Background: a micro servo steers a small robot car. Its own plastic horn is too short, so this piece extends it to reach the steering's tie bar. All positions are from the servo's output axis, y along the piece.

- It lies on the flat face of the horn, which is 7 mm across at the hub and 4.2 mm at its tip, 15.5 mm out.
- Two 2 mm screws with 5 mm washer heads hold it, at y = 0 and y = 13.5.
- A 2.5 mm drive pin turns in it at y = 37.5.
- The tie bar passes 2.6 mm from the horn's face and must not rub.
- It swings ±45°. At mid-travel a fixed post, 3.2 mm across, stands 8.5 mm to one side of the output axis.
- The servo stalls at 130 N mm.
- 3,000 a year, indoors.

The post and the tie bar settle this piece. At 45° the post's centre is 8.5 cos 45° = 6.0 mm from the lever's centre line. A width of 6.5 mm leaves 6.0 − 3.25 − 1.6 = 1.2 mm between them. A thickness of 2 mm leaves 0.6 mm to the tie bar.

That section is strong enough in acrylic, which is laser-cut without a tool. At stall the pin carries 130 / 37.5 = 3.5 N. At the outer screw, 24 mm from the pin, this bends the lever with 83 N mm. Less the 2.2 mm hole, the section sees about 6 MPa.

The second screw makes lever and horn turn as one, so the lever needs no spline of its own. The pin's hole is 2.7 mm, for 0.2 mm of play, and the rounded end leaves 1.9 mm of sheet round it.

CAD program (FreeCAD, mm):

```python
"""Lever."""

import FreeCAD as App
import Part
from FreeCAD import Vector

ARM = 37.5  # servo output to drive pin
SHEET = 2
M2_CLEAR = 2.2
PIVOT_PLAY = 0.2  # of the drive pin in its cut hole
LEVER_W = 6.5
LEVER_SCREW_Y = 13.5
PIN_D = 2.5

r = LEVER_W / 2
outline = Part.Wire([
    Part.LineSegment(Vector(r, 0, 0), Vector(r, ARM, 0)).toShape(),
    Part.Arc(Vector(r, ARM, 0), Vector(0, ARM + r, 0), Vector(-r, ARM, 0)).toShape(),
    Part.LineSegment(Vector(-r, ARM, 0), Vector(-r, 0, 0)).toShape(),
    Part.Arc(Vector(-r, 0, 0), Vector(0, -r, 0), Vector(r, 0, 0)).toShape(),
])
lever = Part.Face(outline).extrude(Vector(0, 0, SHEET))

for y in (0, LEVER_SCREW_Y):
    lever = lever.cut(Part.makeCylinder(M2_CLEAR / 2, SHEET + 2, Vector(0, y, -1)))
lever = lever.cut(Part.makeCylinder((PIN_D + PIVOT_PLAY) / 2, SHEET + 2, Vector(0, ARM, -1)))

result = lever
Part.show(result)
```
